- Job: on a small quadcopter, keep one propeller's blades off a wall in gentle bumps. It need not keep fingers out.
- Datum: the rotor axis, at the height of the pod's seam; r points outward along the arm.
- Pod: two vertical holes at r = 7.8 mm, 8.8 mm to either side of the arm's centreline. They are 3.1 mm wide with crush ribs 2.8 mm across, 7 mm deep, and open upward at the seam.
- Way out: from each hole an open hollow 4.6 mm wide leads outward at 38° to the arm.
- Propeller: 144 mm across. Its underside is 21 mm above the seam near the hub and about 25 mm at the tips.
- Load: the drone is sometimes lifted by this part alone, 1.3 N up or down at its outermost point.
- The user replaces it by hand.
- 800,000 a year; every gram costs flying time.

The wall must meet something beyond 72 mm from the rotor axis, yet a full ring would be heavy. I use one open loop from hole to hole, with its bow 91 mm from the axis, 19 mm beyond the blade tips.

It leaves the pod low, centred 3.5 mm above the seam, and rises 14 mm on its way out. Where it crosses under the tips it still has about 10 mm of air.

The band stands upright, 4.5 mm high, because lifting bends it vertically. It thins from 2.4 mm at the roots to 1.5 mm at the bow, where a lift bends it less.

The pegs are the weak section: 1.3 N × 83 mm over two pegs is 54 N·mm each. At 3 mm diameter that gives 54/2.65 = 20 MPa. PP yields near 30 MPa, and it bends in a bump instead of cracking.

It is injection moulded, with the parting following the rising band. A gate at the bow's tip fills both halves evenly. Chamfered peg ends help the user find the holes.

The part in CadQuery (millimetres):

```python
"""Guard, from the rotor axis at the seam. The constants give r from the drone's middle, t across the arm and heights from the floor."""

import math
import cadquery as cq

DRAFT = 0.6
ROTOR_R = 115  # middle to rotor axis
SEAM = 97  # height at which the shells part
GUARD_ROOT = (122.8, 8.8)
GUARD_PLAN = [GUARD_ROOT, (135, 18.5), (157, 31), (175, 46), (197, 47), (204, 21), (206, 0)]  # control points, r and t
GUARD_W, GUARD_H, GUARD_Z = (2.4, 1.5), 4.5, 100.5  # an upright band, thicker at its roots than at the bow
GUARD_RISE, GUARD_RAMP = 14, (141, 193)
GUARD_EYE_D, GUARD_PEG_D, PEG_L = 4.2, 3, 6  # pegs


def lean(height, draft=DRAFT):
    return abs(height) * math.tan(math.radians(draft))


def post(d, root, tip, draft=DRAFT):
    """A boss or pin along z, d across at its tip and wider toward its root."""
    plane = cq.Plane(origin=(0, 0, root), xDir=(0.6, 0.8, 0), normal=(0, 0, tip - root))
    high = abs(tip - root)
    solid = cq.Solid.makeCone(d / 2 + lean(high, draft), d / 2, high) if draft else cq.Solid.makeCylinder(d / 2, high)
    return solid.moved(plane.location)


def blend(rows, u):
    """The smooth curve that control rows guide: u is 0 beside the second row, 1 beside the third."""
    i = min(max(int(u), 0), len(rows) - 4)
    s = u - i
    weights = ((1 - s) ** 3, 3 * s**3 - 6 * s * s + 4, -3 * s**3 + 3 * s * s + 3 * s + 1, s**3)
    return [sum(w * v for w, v in zip(weights, column)) / 6 for column in zip(*rows[i : i + 4])]


def oval(centre, first, second, full=2):
    """Points round a section with these half axes. Fuller than 2, it nears a rectangle."""
    points = []
    for k in range(25):
        cos, sin = math.cos(k % 24 * math.pi / 12), math.sin(k % 24 * math.pi / 12)
        reach = (abs(cos) ** full + abs(sin) ** full) ** (-1 / full)
        points.append(centre + first * (reach * cos) + second * (reach * sin))
    return points


def rod(ovals):
    """A smooth solid through these sections."""
    side = cq.Face.makeSplineApprox(ovals, tol=0.01, minDeg=3)
    ends = sorted(side.Edges(), key=lambda e: e.Length())[:2]
    caps = [cq.Face.makeFromWires(cq.Wire.assembleEdges([edge])) for edge in ends]
    return cq.Solid.makeSolid(cq.Shell.makeShell([side, *caps])).fix()


def guard_height(r):
    s = min(max((r - GUARD_RAMP[0]) / (GUARD_RAMP[1] - GUARD_RAMP[0]), 0), 1)
    return GUARD_Z - SEAM + GUARD_RISE * s * s * (3 - 2 * s)


half = [tuple(2 * a - b for a, b in zip(*GUARD_PLAN[:2])), *GUARD_PLAN]
plan = half + [(r, -t) for r, t in half[-2::-1]]
sections = []
for k in range(5 * (len(plan) - 3) + 1):
    (r, t), (r1, t1) = blend(plan, k / 5), blend(plan, k / 5 + 0.01)
    thick = GUARD_W[0] + (GUARD_W[1] - GUARD_W[0]) * math.sin(math.pi / 2 * (r - GUARD_ROOT[0]) / (GUARD_PLAN[-1][0] - GUARD_ROOT[0]))
    sections.append(
        oval(
            cq.Vector(r - ROTOR_R, t, guard_height(r)),
            cq.Vector(0, 0, GUARD_H / 2),
            cq.Vector(t1 - t, r - r1, 0).normalized() * (thick / 2),
            3,
        )
    )

guard = cq.Workplane(obj=rod(sections))
roots = cq.Workplane("XY").pushPoints([(GUARD_ROOT[0] - ROTOR_R, side * GUARD_ROOT[1]) for side in (1, -1)])
for pin in (
    post(GUARD_EYE_D - 0.1, GUARD_Z - SEAM, 0),
    post(GUARD_EYE_D - 0.1, GUARD_Z - SEAM, GUARD_Z - SEAM + GUARD_H / 2 + 0.2),
    post(GUARD_PEG_D, 0, 0.4 - PEG_L, draft=0),
    post(GUARD_PEG_D - 0.8, 0.4 - PEG_L, -PEG_L, draft=45),
):
    guard = guard.union(roots.eachpoint(pin))

result = guard
```
